This is the male half of a cone clutch that drives an anchor winch's drum. It is fixed to the shaft and should be renewable, so that the welded drum outlives it.

Datum: the outer face of the drum's hub, inward positive, clutch closed.

- Hub seat: 316 stainless, 78 mm at the datum, 20° half angle, narrowing inward. The end of a tube closes it at 20.5 mm.
- Shaft: 25.4 mm stainless bar with an 8 mm cross hole at 10.75 mm. A coiled pin, 8 x 50 mm, goes through it.

Rated duty is 110 N m and 5 kN of thrust. A stalled motor gives about three times that. In free fall the drum rubs lightly on the cone. Expect salt water and some grease. We build 250 winches a year.

Phosphor bronze rubs on stainless without galling and wears before the hub does. The cone is turned from bar, with taper and bore in one chucking so that they run true to each other.

It is 76 mm at the large end and 16 mm long, which brings the small end to 64.4 mm. Closed, it lies 2.75 mm inside the seat's mouth and 1.75 mm short of the tube, so it can wear and still seat. At 5 kN the pressure on the taper is 5,000 / 1,284 mm² = 3.9 MPa, and about 12 MPa at stall.

The bore is 25.45 mm, a slip fit on the bar. The 8 mm cross hole is drilled in a jig at mid-length, with 4 mm of bronze on each side. The cone is 70 mm across there, so the 50 mm pin sits about 10 mm below the surface at each end and can't touch the seat.

The part in OpenSCAD (millimetres):

```openscad
// Clutch cone. Z points inward from the large end, which lies 2.75 mm inside the hub's outer face when closed.

$fn = 96;

SLIP_FIT = 0.05;
CONE_ANGLE = 20;
TAPER = tan(CONE_ANGLE);
BAR_D = 25.4;
CONE_D = 76;  // a renewable bronze cone
CONE_L = 16;
CONE_PIN_D = 8;

bore_r = (BAR_D + SLIP_FIT) / 2;
eps = 0.01;

module cone() {
    difference() {
        cylinder(h = CONE_L, r1 = CONE_D / 2, r2 = CONE_D / 2 - TAPER * CONE_L);
        translate([0, 0, -eps])
            cylinder(h = CONE_L + 2 * eps, r = bore_r);
    }
}

module pin_hole() {
    translate([0, 0, CONE_L / 2])
        rotate([90, 0, 0])
            cylinder(h = 2 * CONE_D, d = CONE_PIN_D, center = true);
}

difference() {
    cone();
    pin_hole();
}
```
